The rear end of a servo motor needs a piece that carries a bearing and a resolver and lets wires through. Depths are forward (−) or rearward (+) of the housing's end face.

- Housing: 97 square with its corners rounded to 110 diameter, bore 78 JS6; M3 threads, eight on 101 (30, 56, 124, 150, 210, 240, 300, 330°) and four on 84 at the diagonals.
- Bearing 32 x 9, from −34 to −25, free to slide, 90 N radially; behind it a 50 N spring, 1.6 high, and a 0.5 seat ring.
- Resolver 37 x 16, from −21 to −5, turnable for setting, then held.
- End winding to −29, its links and thermal switch to −25; bore 56.4.
- Two 16 mm wire holes in the housing's top, centred at −16, 13.7 either side.
- An 8 mm wide earth lug (M4) and a connector 12 x 7 x 5.5 on two 2.55 pegs pass through from the front and are fixed behind.
- A cover 90.4 x 1.5 on an O-ring 72 x 1.5 closes the rear, using the 84 circle's screws.
- IP65; 500 yearly.

Bearing and resolver share one axis, so I turn both seats in one piece of 6061-T6 bar and mill the rest. The hub is 50 across and reaches inside the end winding, with 3.2 mm of air round it, which saves length.

The bearing seat is 32.02 JS6, so the outer ring slides under its spring. The resolver's pocket is 37.04. Its rim stands 1 mm above the well's floor, where three threads on a 44 circle take clamps.

The web is 6 thick. An arched window, 8 wide, passes the lug and, endwise, the connector. The spigot begins at −12 and would cover 4 mm of each wire hole, so it is cut back to −7 there.

One O-ring groove lies round the spigot and one under the cover. The cover's screws pass through the rim outside both, so they need no seals. The rim is only 4 thick, with countersunk holes for its own screws.

The model, in CadQuery:

```python
"""Rear shield. Carries the rear bearing and the resolver; z = 0 lies on the housing's end.

z points to the rear and y up, so the housing's top is at 90 degrees. A size that ends in _AT
is a distance behind the motor's mounting face, which lies 114 in front of the housing's end.
"""

import math
import cadquery as cq

LEAD_IN = 0.5  # chamfer on bores, spigots and shaft steps
EDGE = 0.3  # broken edge
REGISTER_PLAY = 0.01  # the mean of a transition fit, off the spigot
M3 = (3, 2.5)
M4 = (4, 3.3)
M3_CLEAR = 3.4
M3_SUNK_D = 6.8  # countersink for ISO 10642
CORD = 1.5  # of all O-rings
GLAND_W, GLAND_DEEP = 2, 1.15  # O-ring grooves: 23 % squeeze, on a face and in a bore
THROAT_D = 26
DIAGONALS = [45, 135, 225, 315]
BEARING_D = 32
BEARING_W = 9
REAR_BEARING_AT = 80
SHIM_T = 0.5
WAVE_H = 1.6
WAVE_AT = REAR_BEARING_AT + BEARING_W
BODY_SQUARE, BODY_CORNER_D = 97, 110
LENGTH, RIM_T = 118, 4
HOUSING_END_AT = LENGTH - RIM_T
REAR_BORE = 78
M3_THREAD_L, M3_DRILL_L = 8.5, 10.5
RESOLVER_D = 37
RESOLVER_AT = 93
CLAMP_PCD, CLAMP_ANGLES = 44, [30, 150, 270]
JACK_R = 26.5
JACK_ANGLE = 345
PEG_SPOTS = [(0, -4), (0, 3)]
PEG_HOLE_D = 2.5
PEG_HOLE_L = 4.5
REAR_HUB_D, REAR_HUB_AT = 50, 80
REAR_WEB_AT, REAR_GLAND_AT = 102, 109.5
WELL_D, WELL_AT = 68, 108  # room round the resolver's end
REAR_SEAT_D = BEARING_D + 0.02  # the outer ring slides
RESOLVER_POCKET_D = RESOLVER_D + 0.04
REAR_SCREW_PCD = 101
REAR_SCREW_ANGLES = [30, 56, 124, 150, 210, 240, 300, 330]  # the upper two clear the screws of the connectors over the wire holes, and clock the shield
COVER_SEAT_D = 91
COVER_T = 1.5
COVER_AT = LENGTH - COVER_T
COVER_SCREW_PCD = 84
COVER_RING_BORE = 72
WEB_T = WELL_AT - REAR_WEB_AT
WINDOW_R, WINDOW_W, WINDOW_FROM, WINDOW_ARC = 29.5, 8, 50, 80  # lets the earth lug and the resolver's socket through the web
BAY_W, BAY_FROM, BAY_ARC, BAY_AT = 18, 55, 70, 107  # the spigot is cut back to behind both wire holes
BAY_R = WINDOW_R + (BAY_W - WINDOW_W) / 2
EARTH_R = 28.5
EARTH_ANGLE = 215


def polar(r, angle):
    return r * math.cos(math.radians(angle)), r * math.sin(math.radians(angle))


def on_circle(pcd, angles):
    return [polar(pcd / 2, angle) for angle in angles]


JACK_TURN = cq.Location((0, 0, 0), (0, 0, 1), JACK_ANGLE)
PEG_HOLES = [(JACK_TURN * cq.Location((JACK_R + x, y, 0))).toTuple()[0][:2] for x, y in PEG_SPOTS]


def chamfered(corners):
    """Points (radius, z) of a turned outline from corners (diameter, z) or (diameter, z, chamfer)."""
    spots = [cq.Vector(corner[0] / 2, corner[1]) for corner in corners]
    points = []
    for k, (spot, corner) in enumerate(zip(spots, corners)):
        if len(corner) == 3:
            points += [spot + (other - spot).normalized() * corner[2] for other in (spots[k - 1], spots[(k + 1) % len(spots)])]
        else:
            points.append(spot)
    return [(point.x, point.y) for point in points]


def turned(corners):
    """A piece revolved round z from the corners of its half section."""
    return cq.Workplane("XZ").polyline(chamfered(corners)).close().revolve(360, (0, 0, 0), (0, 1, 0))


def ring(outer, inner, z0, z1):
    return turned([(inner, z0), (outer, z0), (outer, z1), (inner, z1)])


def measured_from(face_at, corners):
    """Corners given behind the mounting face, measured from another face instead."""
    return [(d, z - face_at, *chamfer_size) for d, z, *chamfer_size in corners]


REAR_SPIGOT_D = REAR_BORE - REGISTER_PLAY


def drill_point(d):
    """Length of a carbide drill's 140 degree point."""
    return d / 2 / math.tan(math.radians(70))


def stepped_hole(d, core, length, drill_l):
    """A blind thread or reamed hole with its core hole, from z = 0 downward."""
    return turned([(0, 0), (d, 0), (d, -length), (core, -length), (core, -drill_l), (0, -drill_l - drill_point(core))])


def arc_slot(z, r, width, start, arc, height):
    """A round-ended slot along an arc about z, from z upward."""
    inner, outer, end = r - width / 2, r + width / 2, start + arc
    return (
        cq.Workplane("XY", origin=(0, 0, z))
        .moveTo(*polar(inner, start))
        .threePointArc(polar(inner, start + arc / 2), polar(inner, end))
        .tangentArcPoint(polar(outer, end), relative=False)
        .threePointArc(polar(outer, start + arc / 2), polar(outer, start))
        .tangentArcPoint(polar(inner, start), relative=False)
        .close()
        .extrude(height)
    )


SHIELD_OUTSIDE = measured_from(HOUSING_END_AT, [
    (REAR_HUB_D, REAR_HUB_AT, LEAD_IN), (REAR_HUB_D, REAR_WEB_AT), (REAR_SPIGOT_D, REAR_WEB_AT, 2), (REAR_SPIGOT_D, HOUSING_END_AT),
    (BODY_CORNER_D, HOUSING_END_AT, EDGE), (BODY_CORNER_D, LENGTH, LEAD_IN),
])
SHIELD_GLAND = (REAR_SPIGOT_D - 2 * GLAND_DEEP, REAR_GLAND_AT - HOUSING_END_AT, REAR_GLAND_AT + GLAND_W - HOUSING_END_AT)  # root, from, to
SHIELD_WELL = measured_from(HOUSING_END_AT, [
    (COVER_SEAT_D, LENGTH), (COVER_SEAT_D, COVER_AT), (WELL_D, COVER_AT, EDGE), (WELL_D, WELL_AT),
    (RESOLVER_POCKET_D, WELL_AT, LEAD_IN), (RESOLVER_POCKET_D, RESOLVER_AT), (THROAT_D, RESOLVER_AT),
])
SHIELD_SEAT = measured_from(HOUSING_END_AT, [(THROAT_D, WAVE_AT + WAVE_H + SHIM_T), (REAR_SEAT_D, WAVE_AT + WAVE_H + SHIM_T), (REAR_SEAT_D, REAR_HUB_AT, LEAD_IN)])
COVER_GLAND_D = COVER_RING_BORE + CORD  # at its middle

seat, floor = COVER_AT - HOUSING_END_AT, WELL_AT - HOUSING_END_AT
rim_plane = cq.Workplane("XY", origin=(0, 0, RIM_T))
floor_plane = cq.Workplane("XY", origin=(0, 0, floor))

square = (
    cq.Workplane("XY", origin=(0, 0, REAR_HUB_AT - HOUSING_END_AT))
    .box(BODY_SQUARE, BODY_SQUARE, LENGTH - REAR_HUB_AT, centered=(True, True, False))
    .faces(">Z")
    .edges()
    .chamfer(LEAD_IN)
)
shield = (
    turned(SHIELD_OUTSIDE + SHIELD_WELL + SHIELD_SEAT)
    .intersect(square)
    .cut(ring(REAR_BORE, *SHIELD_GLAND))
    .cut(ring(COVER_GLAND_D + GLAND_W, COVER_GLAND_D - GLAND_W, seat - GLAND_DEEP, seat))
    .copyWorkplane(rim_plane)
    .pushPoints(on_circle(REAR_SCREW_PCD, REAR_SCREW_ANGLES))
    .cskHole(M3_CLEAR, M3_SUNK_D, 90)
    .copyWorkplane(rim_plane)
    .pushPoints(on_circle(COVER_SCREW_PCD, DIAGONALS))
    .hole(M3_CLEAR)
)
clamp_hole = stepped_hole(*M3, M3_THREAD_L, M3_DRILL_L)
for x, y in on_circle(CLAMP_PCD, CLAMP_ANGLES):
    shield = shield.cut(clamp_hole.translate((x, y, floor)))
shield = (
    shield
    .cut(arc_slot(floor - WEB_T, WINDOW_R, WINDOW_W, WINDOW_FROM, WINDOW_ARC, WEB_T))
    .cut(arc_slot(REAR_WEB_AT - HOUSING_END_AT, BAY_R, BAY_W, BAY_FROM, BAY_ARC, BAY_AT - REAR_WEB_AT))
    .copyWorkplane(floor_plane)
    .pushPoints(PEG_HOLES)
    .hole(PEG_HOLE_D, PEG_HOLE_L)
    .copyWorkplane(rim_plane)
    .pushPoints([polar(EARTH_R, EARTH_ANGLE)])
    .hole(M4[0])  # for the earth lug
)

result = shield
```
